- Carries the turning shaft of a vacuum wafer robot through a chamber lid, and holds the drive frame on the air side. Distances run from the lid's sealing face toward the air.
- Lid: four M6 on a 150 mm circle; O-ring 106 x 5, its groove in this part.
- Inside, 68 mm across: two magnetic seal rings from 4 to 30 mm, with a smaller magnet between them and O-rings at 9 and 25 mm; bearings at 46–61 and 77–92 mm, with a spacer before each.
- The magnet's field must not be drawn off into the housing.
- A fitting for guard vacuum and leak tests, M8 x 1, reaches the gap between the seal rings at 17 mm.
- Seal retainer: four M4 on a 77 mm circle.
- Frame plate: 76 mm pilot bore, six M6 on a 92 mm circle.
- The shaft's nut, behind the bearings, needs a 68 mm socket.
- Load: 45 N m about the axis. Keep it light.
- 60 a year.

The seal and both bearings must share one axis, so they share one 68 mm bore, turned in a single chucking from hollow bar. Stainless 304 is non-magnetic and suits the vacuum. A 3 mm lip at 92 mm stops the rear bearing, and the 70 mm bore behind it admits the nut's socket.

The rear O-ring has to pass the leak port during assembly. The port therefore opens into a 69.6 mm recess with 20° ramps, so the rubber meets no edge. The bore's mouth has the same ramp.

The body is 104 mm across, which leaves room for the plate's M6 threads but makes an 18 mm wall. Twelve 11 mm holes, 75 mm deep from the air end, remove 12 x 95 mm² x 75 mm, or about 0.7 kg. They are blind and keep 5 mm of wall to the 68 mm bore.

The 9 mm flange has one flat, 74 mm from the axis, and three M4 jacking holes.

The model, in build123d:

```python
"""Flange housing."""

from math import acos, cos, radians, sin, tan
from typing import NamedTuple
from build123d import *

EDGE = 0.5  # lead-in on bores, spigots and shaft ends
SLIP = 0.04  # comes off the shaft of a sliding fit
FLANGE_D, FLANGE_T, FLANGE_FLAT = 168, 9, 74
CHAMBER_CIRCLE = 150
CHAMBER_RING = 106
GROOVE_D, GROOVE_W, GROOVE_DEPTH = CHAMBER_RING + 1, 6.4, 3.8  # the ring is stretched on to the groove's inner wall
COLLAR_D, COLLAR_END, COLLAR_SLOPE, COLLAR_BLENDS = 116, 26, 4, (0.8, 2)
HOUSING_D, HOUSING_L = 104, 97
PILOT_D, PILOT_L = 76, 3
HOUSING_CIRCLE = 92
LIGHTENING_D, LIGHTENING_L, LIGHTENING_CIRCLE, LIGHTENING_SPREAD = 11, 75, 89, 20  # holes in the wall, on the air side under the front plate
LIP_T, SOCKET_ROOM = 3, 70  # behind the bearings' lip, a size 8 lock-nut socket (68 across) reaches the shaft nut
RAMP, RAMP_L = 0.8, 2.2  # 20 degrees, wherever a pole's O-ring enters the bore
BEARING_D = 68
BEARING_W = 15
SPACER_L = 16
SPACER_BORE = 61
POLE_L = 10
MAGNET_L = 6
RETAINER_CIRCLE = 77
RETAINER_SPIGOT = 4
POLE_Y = (RETAINER_SPIGOT, RETAINER_SPIGOT + POLE_L + MAGNET_L)
PORT_Y, PORT_SEAT, PORT_THREAD, BLEED_D = POLE_Y[1] - MAGNET_L / 2, 1, 10, 4
GALLERY_W = 5.6  # the bleed hole opens into this recess, where no O-ring touches its edge
SPACER_Y = (POLE_Y[1] + POLE_L, POLE_Y[1] + POLE_L + SPACER_L + BEARING_W)
BEARING_Y = tuple(y + SPACER_L for y in SPACER_Y)
LIP_Y = BEARING_Y[1] + BEARING_W
X = Vector(1, 0, 0)
Y = Vector(0, 1, 0)
PITCH = {2: 0.4, 2.5: 0.45, 3: 0.5, 4: 0.7, 5: 0.8, 6: 1, 8: 1.25}
CLEARANCE = {2: 2.4, 2.5: 2.9, 3: 3.4, 4: 4.5, 5: 5.5, 6: 6.6, 8: 9}
COUNTERBORE = {3: 6, 4: 7.5, 5: 9.5, 6: 11}
DRILL_ANGLE = 140


def front(y):
    """The plane at y, with x and z as its coordinates; it faces the vacuum, toward -y."""
    return Plane.XZ.offset(-y)


def polar(r, angle, centre=(0, 0)):
    return centre[0] + r * cos(radians(angle)), centre[1] + r * sin(radians(angle))


def at_y(y, spots):
    return [(x, y, z) for x, z in spots]


def circle_of(count, diameter, first=45):
    return [polar(diameter / 2, first + 360 * k / count) for k in range(count)]


def rounded(corners):
    """A face through corners (u, v) or (u, v, radius)."""
    spots, ends, edges = [Vector(c[0], c[1]) for c in corners], [], []
    for k, (spot, corner) in enumerate(zip(spots, corners)):
        back, on = (spots[k - 1] - spot).normalized(), (spots[(k + 1) % len(spots)] - spot).normalized()
        r, half = corner[2] if len(corner) > 2 else 0, acos(back.dot(on)) / 2
        ends.append((spot + back * (r / tan(half)), spot + (back + on).normalized() * (r / sin(half) - r), spot + on * (r / tan(half))))
    for before, (start, middle, end) in zip(ends[-1:] + ends, ends):
        if (start - before[2]).length > 1e-6:
            edges.append(Edge.make_line(before[2], start))
        if (end - start).length > 1e-6:
            edges.append(Edge.make_three_point_arc(start, middle, end))
    face = Face(Wire(edges))
    return face if face.normal_at().Z > 0 else -face


def chamfered(profile):
    """The corners (radius, y) of a turned section that is given as (diameter, y) or (diameter, y, chamfer)."""
    spots, corners = [Vector(p[0] / 2, p[1]) for p in profile], []
    for k, (spot, row) in enumerate(zip(spots, profile)):
        beside = (spots[k - 1], spots[(k + 1) % len(spots)])
        corners += [spot + (other - spot).normalized() * row[2] for other in beside] if len(row) > 2 else [spot]
    return [(c.X, c.Y) for c in corners]


class Holes(NamedTuple):
    """One row of a piece's hole table."""
    at: list
    along: Vector
    d: float
    depth: float
    through: bool
    tap: float = 0
    pitch: float = 0
    thread: float = 0
    reamed: float = 0  # how deep
    counterbore: tuple = (0, 0)
    countersink: float = 0


def drilled(d, at, along, depth, through=True):
    return Holes(at, along, d, depth, through)


def clear(size, at, along, depth, sunk=0, countersunk=False):
    return Holes(at, along, CLEARANCE[size], depth, True, counterbore=(COUNTERBORE[size], sunk) if sunk else (0, 0), countersink=2.24 * size * countersunk)


def tapped(size, at, along, thread, through=False, pitch=0):
    pitch = pitch or PITCH[size]
    return Holes(at, along, round(size - pitch, 2), thread if through else thread + 3 * pitch, through, size, pitch, thread)


def drill(*table):
    """Cuts the rows of a hole table from the piece that is being built."""
    for h in table:
        point = 0 if h.through else h.d / 2 / tan(radians(DRILL_ANGLE / 2))
        steps = [s for s in (h.counterbore, (h.tap, h.thread), (h.d + 0.2, h.reamed), (h.d, h.depth)) if s[0] and s[1]]
        side, top = [(0, 0)], 0
        for d, depth in steps:
            if depth > top:
                side, top = side + [(d / 2, top), (d / 2, depth)], depth
        if h.countersink:
            side[1:2] = [(h.countersink / 2, 0), (h.d / 2, (h.countersink - h.d) / 2)]
        tool = Solid.revolve(Face(Wire.make_polygon([(r, 0, z) for r, z in side + [(0, top + point)]])), 360, Axis.Z)
        add([tool.moved(Plane(spot, z_dir=h.along).location) for spot in h.at], mode=Mode.SUBTRACT)


GALLERY = [(BEARING_D, PORT_Y - GALLERY_W / 2 - RAMP_L), (BEARING_D + 2 * RAMP, PORT_Y - GALLERY_W / 2), (BEARING_D + 2 * RAMP, PORT_Y + GALLERY_W / 2),
           (BEARING_D, PORT_Y + GALLERY_W / 2 + RAMP_L)]
HOUSING = [(BEARING_D + 2 * RAMP, 0), (FLANGE_D, 0, EDGE), (FLANGE_D, FLANGE_T, EDGE), (COLLAR_D, FLANGE_T), (COLLAR_D, COLLAR_END),
           (HOUSING_D, COLLAR_END + COLLAR_SLOPE),
           (HOUSING_D, HOUSING_L, EDGE), (PILOT_D - SLIP, HOUSING_L), (PILOT_D - SLIP, HOUSING_L + PILOT_L, EDGE), (SOCKET_ROOM, HOUSING_L + PILOT_L, EDGE),
           (SOCKET_ROOM, LIP_Y + LIP_T), (SPACER_BORE, LIP_Y + LIP_T, EDGE), (SPACER_BORE, LIP_Y), (BEARING_D, LIP_Y), *reversed(GALLERY), (BEARING_D, RAMP_L)]
HOUSING_BLENDS = dict(zip(((COLLAR_D, FLANGE_T), (HOUSING_D, COLLAR_END + COLLAR_SLOPE)), COLLAR_BLENDS))
HOUSING_HOLES = dict(
    chamber=clear(6, at_y(FLANGE_T, circle_of(4, CHAMBER_CIRCLE)), -Y, FLANGE_T, sunk=1),
    jacks=tapped(4, at_y(0, circle_of(4, CHAMBER_CIRCLE, 180)[:3]), Y, FLANGE_T, True),
    retainer=tapped(4, at_y(0, circle_of(4, RETAINER_CIRCLE)), Y, 10),
    plate=tapped(6, at_y(HOUSING_L, circle_of(6, HOUSING_CIRCLE, 0)), -Y, 14),
    lightening=drilled(LIGHTENING_D, at_y(HOUSING_L, [spot for k in (1, -1) for spot in circle_of(6, LIGHTENING_CIRCLE, k * LIGHTENING_SPREAD)]), -Y,
                       LIGHTENING_L, False),
    port=tapped(8, [(COLLAR_D / 2, PORT_Y, 0)], -X, PORT_THREAD, pitch=1)._replace(counterbore=(14, PORT_SEAT)),  # guard vacuum between the poles
    bleed=drilled(BLEED_D, [(COLLAR_D / 2 - PORT_THREAD, PORT_Y, 0)], -X, (COLLAR_D - BEARING_D) / 2 - PORT_THREAD + 1))

with BuildPart() as piece:
    revolve(rounded([(r, y, HOUSING_BLENDS.get((2 * r, y), 0)) for r, y in chamfered(HOUSING)]), Axis.Y)
    split(bisect_by=Plane.XY.offset(FLANGE_FLAT), keep=Keep.BOTTOM)
    with BuildSketch(front(0)):  # groove for the chamber's O-ring
        Circle(GROOVE_D / 2 + GROOVE_W)
        Circle(GROOVE_D / 2, mode=Mode.SUBTRACT)
    extrude(amount=-GROOVE_DEPTH, mode=Mode.SUBTRACT)
    drill(*HOUSING_HOLES.values())

result = piece.part
```
